This part is the servo's output: gear, shaft and horn spline. Heights are from the underside of its teeth.

- Driver: 10 teeth, module 0.5, 20°, +0.4 shift, 10.75 mm away, teeth from 0 to 4.45 mm. Ratio 3.3:1.
- On that axis a 14.5 mm wheel turns from 4.45 to 6.65 mm.
- Lower bearing: 5 × 11 × 3 mm, from −1.7 to 1.3 mm; its inner ring is fixed.
- Upper bearing: 6 × 12 × 3 mm, from 6.95 mm, slipped on from above. A 6 × 1 mm O-ring follows it.
- Sensor shaft: 3 mm, split, 1.6 mm across flats, tip at 3.55 mm; no play allowed.
- Horn: 25-tooth spline, 5.9 mm, tip at 15.95 mm, M3 screw.
- Stop faces in the cover: 6.2 to 7.2 mm from the axis, from 4.45 to 7.15 mm high, for a 3 mm wide stop at ±100°.

Stall is 1.96 N·m with 98 N sideways at the tip. 50,000 a year.

A blind flatted socket, an off-centre stop and a spline that ends against a larger journal leave little for through-cutting tools. Stainless steel 420 is metal injection moulded, then turned, hobbed and ground where accuracy counts.

33 teeth of module 0.5, 4 mm wide, carry 253 N at stall. They are hardened to 50 HRC.

A 13.4 mm skirt holds the lower bearing by its outer ring, almost under the mesh. Above the wheel the collar is 6.7 mm, 0.16 mm clear of the passing wheel. Its R0.5 foot lies in a dish 1.4 mm deep, out of that wheel's way.

The journal is 5.99 mm, a slip fit for the upper bearing. A 30° ramp from the spline leads the O-ring on. The socket is 1.5 mm wide, 0.1 mm less than the sensor's flats, so the prongs spring tight.

The stop lug is 3 mm wide and 2.4 mm high. At the spline's root, round the M3 thread, stall torque gives about 77 MPa in shear.

The part in CadQuery (millimetres):

```python
"""Output gear. Wheel, skirt, stop lug, journal and spline in one. Origin under the wheel."""

import math
import cadquery as cq


class Gear:
    def __init__(self, module, teeth, shift, angle=20):
        self.module, self.teeth, self.shift, self.angle = module, teeth, shift, angle


class Bearing:
    def __init__(self, bore, outside, width, inner_land, outer_land):
        self.bore, self.outside, self.width = bore, outside, width
        self.inner_land, self.outer_land = inner_land, outer_land


BOTTOM_H, MIDDLE_H, TOP_H = 3.7, 19.9, 14.2
SEAM = 0.4
BOSS_H = 1.5
M3 = 3
PITCH = {M3: 0.5}
LEAD_IN, EDGE_BREAK = 0.3, 0.1
SHIFT, ROOT_FILLET = 0.4, 0.38  # in modules
BACKLASH = 0.012  # off each gear's teeth: 0.25 degrees at the output, and 0.7 with the play on pins and bearings


def tip_d(gear):
    return gear.module * (gear.teeth + 2 + 2 * gear.shift)


def root_d(gear):
    return gear.module * (gear.teeth - 2.5 + 2 * gear.shift)


WHEEL_OUT = Gear(0.5, 33, -SHIFT)
FACE_A = 1
FACE_B = 1.3
FACE_OUT = 4
SLIP = 0.01
FLOAT = 0.05
GAP = 0.4  # between faces that pass each other; end float and tilt leave 0.12 at least, anywhere in the train
SHAFT_A_LENGTH = FACE_A + FACE_B + 2 * GAP - FLOAT
BUSH_PROUD = 0.2
SPLINE_TEETH, SPLINE_D, SPLINE_ROOT_D, SPLINE_LAND = 25, 5.9, 5.25, 0.08  # 25T servo spline
SPLINE_PROUD, SPLINE_EDGE = 4.6, 0.5
RAMP = 30  # degrees: the spline's grooves run out on it, and it leads the O-ring onto the journal
HORN_TAP, HORN_DRILL, HORN_SINK = 5.5, 7, 3.5  # M3 for the horn's screw
UPPER = Bearing(6, 12, 3, 7.7, 10.4)  # MR126: 64 + 183 N, static rating 295 N
LOWER = Bearing(5, 11, 3, 6.8, 9.3)  # open 685 (the shielded one is 5 wide): 189 + 85 N, static rating 282 N
RING_PRESS = 0.01
END_FLOAT = 0.1
LOWER_SEAT_D = LOWER.outside - RING_PRESS
JOURNAL_D = UPPER.bore - SLIP
RELIEF = 0.2  # keeps a shoulder off the other ring
SKIRT_D, SKIRT_H = 13.4, FACE_B + GAP  # holds the lower bearing under the mesh, so that the upper one shares its load
COLLAR_D, COLLAR_R = 6.7, 0.5  # clears the tips of the driver's 14.5 mm wheel by 0.16 at any end float: its fillet lies down in this gear's dish
DISH_D, DISH_DEPTH = 12, 1.4
ORING_GROOVE_H = 1
STOP_IN, STOP_OUT, STOP_W, STOP_H, STOP_CORNER = 4.8, 7.2, 3, 2.4, 0.2  # lug on the output wheel
SOCKET_L, SOCKET_W, SOCKET_DEPTH = 4.2, 1.5, 2.2  # 0.1 narrower than the potentiometer's flats
DECK_RISE = 1.4
CEILING_H = 11.5
MIDDLE_Z = BOTTOM_H + SEAM
TOP_Z = MIDDLE_Z + MIDDLE_H + SEAM
HEIGHT = TOP_Z + TOP_H
DECK_Z = MIDDLE_Z + MIDDLE_H + DECK_RISE
A_Z = DECK_Z + BUSH_PROUD + FLOAT
C_Z = A_Z + SHAFT_A_LENGTH + FLOAT
OUTPUT_Z = C_Z
UPPER_Z = TOP_Z + CEILING_H - BUSH_PROUD  # the upper bearing's underside
COLLAR_Z = UPPER_Z - END_FLOAT
ORING_Z = UPPER_Z + UPPER.width
SPLINE_Z = ORING_Z + ORING_GROOVE_H - END_FLOAT  # the journal ends and the ramp begins
TIP_Z = HEIGHT + BOSS_H + SPLINE_PROUD


def level(z):
    return cq.Workplane("XY", origin=(0, 0, z))


def stop_lug():
    return (
        cq.Workplane("XY")
        .box(STOP_OUT - STOP_IN, STOP_W, FACE_OUT + STOP_H, centered=(False, True, False))
        .edges("|Z")
        .fillet(STOP_CORNER)
        .translate((STOP_IN, 0, 0))
    )


def polar(r, angle):
    return r * math.cos(angle), r * math.sin(angle)


def flank(gear, thinning):
    """Radius and half angle along a tooth's side: two points of the root fillet, then the involute from its foot to the tip."""
    pressure, root, fillet_r = math.radians(gear.angle), root_d(gear) / 2, ROOT_FILLET * gear.module
    base = gear.module * gear.teeth / 2 * math.cos(pressure)
    at_base = (math.pi / 2 + 2 * gear.shift * math.tan(pressure) - thinning / gear.module) / gear.teeth + math.tan(pressure) - pressure
    first, last = (math.sqrt(max((r / base) ** 2 - 1, 0)) for r in (root + fillet_r, tip_d(gear) / 2))
    rolls = [first + (last - first) * k / 4 for k in range(5)]
    involute = [(base * math.hypot(1, roll), at_base - roll + math.atan(roll)) for roll in rolls]
    foot, wide = involute[0]
    return [(root, wide + fillet_r / root), (root + 0.3 * (foot - root), wide + 0.2 * fillet_r / root), *involute]


def toothed(gear, thinning=BACKLASH):
    """A spur gear in plan, with one tooth on +x."""
    side, step = flank(gear, thinning), 2 * math.pi / gear.teeth
    (root, wide), tip = side[0], side[-1][0]
    plan = cq.Workplane("XY").moveTo(*polar(root, -wide))
    for k in range(gear.teeth):
        middle = k * step
        up = [polar(r, middle - half) for r, half in side]
        down = [polar(r, middle + half) for r, half in reversed(side)]
        plan = (
            plan.threePointArc(up[1], up[2])
            .spline(up[3:], includeCurrent=True)
            .threePointArc(polar(tip, middle), down[0])
            .spline(down[1:5], includeCurrent=True)
            .threePointArc(down[5], down[6])
            .threePointArc(polar(root, middle + step / 2), polar(root, middle + step - wide))
        )
    return plan.close()


def spline_outline():
    """The corners of the spline's vee teeth, with a land at tip and root."""
    step, tip, root = 2 * math.pi / SPLINE_TEETH, SPLINE_D / 2, SPLINE_ROOT_D / 2
    return [polar(r, k * step + middle + side * SPLINE_LAND / 2 / r) for k in range(SPLINE_TEETH) for r, middle in ((tip, 0), (root, step / 2)) for side in (-1, 1)]


def turned(*points):
    """A half section (radius, height), revolved about z."""
    return cq.Workplane("XZ").polyline(points).close().revolve(360, (0, 0, 0), (0, 1, 0))


def lead_in(d, z, into, angle=45):
    """The chamfer at a bore's mouth; into is +1 if the bore runs up from there."""
    flare = LEAD_IN * math.tan(math.radians(angle))
    return turned((0, z), (d / 2 + flare, z), (d / 2, z + into * LEAD_IN), (0, z + into * LEAD_IN))


def slot_lead_in(length, width, z, into):
    """The same at the mouth of a round-ended pocket."""
    return (
        level(z)
        .slot2D(length + 2 * LEAD_IN, width + 2 * LEAD_IN)
        .workplane(offset=into * LEAD_IN)
        .slot2D(length, width)
        .loft(ruled=True)
    )


def tapped(d, thread, drilled, z, into):
    """A blind tapped hole from height z, with the drill's 140 degree point."""
    core = (d - PITCH[d]) / 2
    point = drilled + core * math.tan(math.radians(20))
    return turned(*[(r, z + into * depth) for r, depth in ((0, 0), (d / 2, 0), (d / 2, thread), (core, thread), (core, drilled), (0, point))])


def ramp(d):
    """The cone on which the spline's grooves run out, from the diameter d up to their roots."""
    z, slope = SPLINE_Z - OUTPUT_Z, 2 * math.tan(math.radians(RAMP))
    foot, top = (z + (JOURNAL_D - across) / slope for across in (d, SPLINE_ROOT_D - 2 * EDGE_BREAK))
    return turned((0, foot), (d / 2, foot), (SPLINE_ROOT_D / 2 - EDGE_BREAK, top), (0, top))


def dish():
    """The ring that is cored out of the output wheel round the collar."""
    return (
        level(FACE_OUT)
        .circle(DISH_D / 2)
        .circle(COLLAR_D / 2)
        .extrude(-DISH_DEPTH)
        .faces("<Z")
        .edges()
        .fillet(COLLAR_R)
    )


def socket():
    """The room for the potentiometer's prongs, from the floor of the lower bearing's relief."""
    z = LOWER.width + RELIEF - SKIRT_H
    room = level(z).slot2D(SOCKET_L, SOCKET_W).extrude(SOCKET_DEPTH)
    return room.union(slot_lead_in(SOCKET_L, SOCKET_W, z, 1))


collar, spline, tip = (z - OUTPUT_Z for z in (COLLAR_Z, SPLINE_Z, TIP_Z))
r = SPLINE_D / 2
gear = (
    toothed(WHEEL_OUT)
    .extrude(FACE_OUT)
    .union(level(0).circle(COLLAR_D / 2).extrude(collar))
    .cut(dish())
    .union(stop_lug())
    .union(level(0).circle(JOURNAL_D / 2).extrude(spline))
    .union(ramp(JOURNAL_D))
    .union(level(spline).polyline(spline_outline()).close().extrude(tip - spline))
    .cut(turned((r - SPLINE_EDGE, tip), (r + SPLINE_EDGE, tip), (r + SPLINE_EDGE, tip - 2 * SPLINE_EDGE)))
    .cut(tapped(M3, HORN_TAP, HORN_DRILL, tip, -1))
    .cut(turned((0, tip), (HORN_SINK / 2, tip), (0, tip - HORN_SINK / 2)))
)
# Skirt with the seat of the lower bearing, its relief, and the sensor's socket
gear = (
    gear.union(level(-SKIRT_H).circle(SKIRT_D / 2).extrude(SKIRT_H))
    .cut(level(-SKIRT_H).circle(LOWER_SEAT_D / 2).extrude(LOWER.width))
    .cut(lead_in(LOWER_SEAT_D, -SKIRT_H, 1))
    .cut(level(-SKIRT_H).circle(LOWER.outer_land / 2).extrude(LOWER.width + RELIEF))
    .cut(socket())
)

result = gear
```
